- Seals the lid of a motor's terminal box against daily hosing, IP55.
- Datum: the box's centre.
- Box rim: flat, 102.4 mm square outside; its opening is an octagon 88 mm across.
- Lid: flat rim, 103 mm square outside, hollow inside an octagon 92 mm across the flats, with corners cut by 9.5 mm.
- Four M4 screws at (±46.5, ±46.5) pull the two together; no metal stop limits them.
- Electricians open the lid now and then, so it must come off and go back.
- 20,000 a year.

A flat ring cut from 1 mm nitrile sheet on a steel-rule die is enough here, as both faces are flat, and it can be refitted after the box has been opened.

- The inside follows the lid's 92 mm octagon, so the rubber bears on both rims and doesn't hang into the box. Along the sides the band is 5.2 mm wide.
- At the corners the screws pass through 4.5 mm holes outside the sealing line, with 5.2 mm of rubber between hole and opening. Water that runs down a screw stays outside.
- Only about 2.5 mm is left between hole and outer edge. That strip locates the gasket and doesn't have to seal.
- The outside is 102.4 mm square, 0.3 mm inside the lid's edge.
- Squeezed to 0.8 mm it is 20 % compressed. The screws' torque sets this, so it has to be specified.

The model, in CadQuery:

```python
"""Lid gasket."""

import cadquery as cq

BOX_HALF = 45.5
BOX_CHAMFER = 9
LID_HALF = 51.5
LID_SCREW = 46.5
GASKET = 1


def octagon(half, cut, radius=2):
    return (
        cq.Workplane("XY")
        .rect(2 * half, 2 * half)
        .extrude(GASKET)
        .edges("|Z")
        .chamfer(cut)
        .edges("|Z")
        .fillet(radius)
    )


gasket = (
    cq.Workplane("XY")
    .rect(2 * LID_HALF - 0.6, 2 * LID_HALF - 0.6)
    .extrude(GASKET)
    .edges("|Z")
    .fillet(4.5)
    .cut(octagon(BOX_HALF + 0.5, BOX_CHAMFER + 0.5))
    .faces(">Z")
    .workplane(origin=(0, 0, GASKET))
    .rect(2 * LID_SCREW, 2 * LID_SCREW, forConstruction=True)
    .vertices()
    .hole(2 * 2.25)
)

result = gasket
```
